- Job: drive the crankshaft of a walking toy, but let go at 50 to 60 mN m when a child holds a leg. The motor's rated load gives 34 mN m at 107 rpm.
- Datum: the face of a clutch hub fixed on the shaft; distances run away from it.
- Shaft: steel, 4 mm, turning inside this gear only when the clutch slips.
- Clutch hub: six face teeth between radii 2.6 and 5 mm, 0.7 mm high, flanks at 40 degrees to the axis.
- Driving pinion: 10 teeth, module 0.5, 20 degrees, 10.1 mm away including 0.1 mm of extra gap, from 0.5 to 6.2 mm. Its larger wheel, 7 mm in radius, starts at 6.2 mm.
- Spring: 5.4 mm outside, 4.3 mm inside, 11.3 mm free, 2 N/mm; its far end rests at 12.6 mm.
- Greased, closed case. 100,000 a year.

Gear and clutch half are one acetal moulding, free on the shaft with a 4.1 mm bore. The centre distance calls for 30 teeth.

The toothed rim runs from 0.8 to 5.1 mm. That end face squeezes the spring to 7.5 mm, so it pushes with 2 x 3.8 = 7.6 N. Before the ratchet lets go, the gear has backed off by 0.6 mm, and the push has risen to 2 x 4.4 = 8.8 N. On a mean radius of 3.8 mm, with 40 degree flanks and a friction of 0.1 on greased teeth, that takes 8.8 x 3.8 x tan 55.7° = 49 mN m. The spring's end rubs at a radius of 2.4 mm and adds 8.8 x 2.4 x 0.1 = 2, so the ratchet slips at about 51 mN m, only just inside the band. Dry, at a friction of 0.2, the same sums give 61 + 4 = 65, which is over the band, so the face teeth must be greased too.

Six matching face teeth, 0.7 mm high, stop 0.1 mm short of the hub's face, so the flanks take the load. To slip, the gear backs off by 0.6 mm; 1.1 mm is free before the pinion's larger wheel, and the pinion stays in mesh throughout.

The spring's side is cored out to a 2 mm web, which keeps the moulding even in thickness. A 6.2 mm boss stays in the middle as the spring's seat.

CAD program (CadQuery, mm):

```python
"""Walk gear. Runs free on the crankshaft, and drives it through the ratchet.

The clutch hub's face lies at z = 5.3, and distances from it run toward -z.
"""

import math
import cadquery as cq

DRAFT = 1.0
LEAD = 0.3  # lead-in of bores and pins
MODULE = 0.5
PRESSURE_ANGLE = 20
THINNING = 0.02
WALK_TEETH = 30
SHAFT_PLAY = 0.1
CRANKSHAFT_MIDDLE = 4
CRANK_HUB_D = 6.2
WALK_W = (0.2, 4.5)
RATCHET_TEETH = 6
RATCHET_R = (2.6, 5)
RATCHET_HIGH = 0.8
RATCHET_FLANK = 40


def polar(radius, angle):
    return (radius * math.cos(math.radians(angle)), radius * math.sin(math.radians(angle)))


def slope(angle):
    return math.tan(math.radians(angle))


WALK_WEB = WALK_W[1] - 2


def teeth(count, z, thinning=THINNING):
    """The outline of an involute gear, with a tooth on +x."""
    pitch = MODULE * count / 2
    base, tip, root = pitch * math.cos(math.radians(PRESSURE_ANGLE)), pitch + MODULE, pitch - 1.25 * MODULE
    middle = 0.6 * base + 0.4 * tip

    def involute(r):
        a = math.acos(min(base / r, 1))
        return math.tan(a) - a

    def at(r, way, tooth):
        half = math.degrees((math.pi * MODULE / 2 - thinning) / (2 * pitch) + involute(pitch) - involute(r))
        return polar(r, 360 * tooth / count + way * half)

    outline = cq.Workplane("XY", origin=(0, 0, z)).moveTo(*at(root, -1, 0))
    for k in range(count):
        outline = (
            outline.lineTo(*at(base, -1, k))
            .threePointArc(at(middle, -1, k), at(tip, -1, k))
            .lineTo(*at(tip, 1, k))
            .threePointArc(at(middle, 1, k), at(base, 1, k))
            .lineTo(*at(root, 1, k))
        )
        if k < count - 1:
            outline = outline.lineTo(*at(root, -1, k + 1))
    return outline.close()


def ratchet_tooth(z):
    """One tooth of the slip clutch, standing up from the face at z."""
    half, (inner, outer), sections = 90 / RATCHET_TEETH, RATCHET_R, []
    for rise in (0, RATCHET_HIGH - 0.1):
        grow = (RATCHET_HIGH / 2 - rise) * slope(RATCHET_FLANK) - 0.01
        points = [
            (x, hand * (x * slope(half) + grow / math.cos(math.radians(half))), z + rise)
            for x, hand in ((inner, -1), (outer - 0.4, -1), (outer - 0.4, 1), (inner, 1))
        ]
        sections.append(cq.Wire.makePolygon(points, close=True))
    return cq.Solid.makeLoft(sections, True)


# cored out to a web
widening = (WALK_WEB - WALK_W[0]) * slope(DRAFT)
core = (
    cq.Workplane("XZ")
    .polyline([
        (CRANK_HUB_D / 2, WALK_W[0]),
        (RATCHET_R[1] + widening, WALK_W[0]),
        (RATCHET_R[1], WALK_WEB),
        (CRANK_HUB_D / 2 + widening, WALK_WEB),
    ])
    .close()
    .revolve(360, (0, 0), (0, 1))
)

bore_d = CRANKSHAFT_MIDDLE + SHAFT_PLAY
gear = (
    teeth(WALK_TEETH, WALK_W[0])
    .extrude(WALK_W[1] - WALK_W[0])
    .cut(core)
    .faces(">Z")
    .workplane(origin=(0, 0, 0))
    .cskHole(bore_d, bore_d + 2 * LEAD, 90)
)

tooth = ratchet_tooth(WALK_W[1])
for k in range(RATCHET_TEETH):
    gear = gear.union(cq.Workplane(obj=tooth).rotate((0, 0, 0), (0, 0, 1), 360 * k / RATCHET_TEETH))

result = gear
```
